A laboratory balance keeps its pan level with a horizontal check rod. This part is the rod's fixed anchor under the fulcrum. Heights count upward from the axis of the rod's pin.

- Held in a vertical reamed bore of 8.0 mm, open from 34 to 72.5 mm. It must slide there by 1 mm up or down for levelling, then be locked by an M4 set screw at 60 mm.
- The check rod is 1 mm thick and 6 mm wide, and ends 2.5 mm past the pin's axis. It tilts by 2 degrees each way and must not bind.
- The pin is a 1 mm wire, horizontal and square to the rod. Its outer leg springs round a cylinder of 8 mm nominal diameter.
- The rod pushes or pulls with up to 22 N, along its length.
- Indoor use; 10,000 a year.

The bore and the pin's spring leg both ask for a plain 8 mm cylinder, so I head it from C10C steel wire and zinc plate it. At 7.95 mm it slides with 0.05 mm of play.

It ends 68 mm above the pin. That puts 34 mm in the bore and leaves full diameter behind the set screw at both ends of the levelling range.

The lower end has a slot 1.3 mm wide, which gives the rod 0.15 mm on each side. The slot runs 4 mm above the pin's axis, 1 mm clear of the rod's upper edge. A 1.1 mm cross hole takes the wire, with 3.5 mm of post below its axis.

Bending is greatest at the bore's mouth: 22 N × 34 mm / 49 mm³ = 15 MPa, which is little for this steel. Both ends have 0.5 mm chamfers, so the post enters the bore easily.

The model, in CadQuery:

```python
"""Post."""

import cadquery as cq

ROD_Z = 25  # check rod above the bench
POST_D = 7.95
POST_TOP = 93
STEM_D = 8
CLEVIS_W, CLEVIS_DEPTH, PIN_END = 1.3, 7.5, 3.5
WIRE_HOLE = 1.1

POST_L = POST_TOP - ROD_Z

# A rod with chamfered ends; the origin lies on its check pin.
rod = (
    cq.Workplane("XY", origin=(0, 0, -PIN_END))
    .circle(POST_D / 2)
    .extrude(PIN_END + POST_L)
    .faces("<Z or >Z")
    .edges()
    .chamfer(0.5)
)

clevis = cq.Workplane("XY", origin=(0, 0, -PIN_END)).box(
    2 * STEM_D, CLEVIS_W, CLEVIS_DEPTH, centered=(True, True, False)
)
wire_hole = cq.Workplane("XZ").circle(WIRE_HOLE / 2).extrude(STEM_D, both=True)

result = rod.cut(clevis).cut(wire_hole)
```
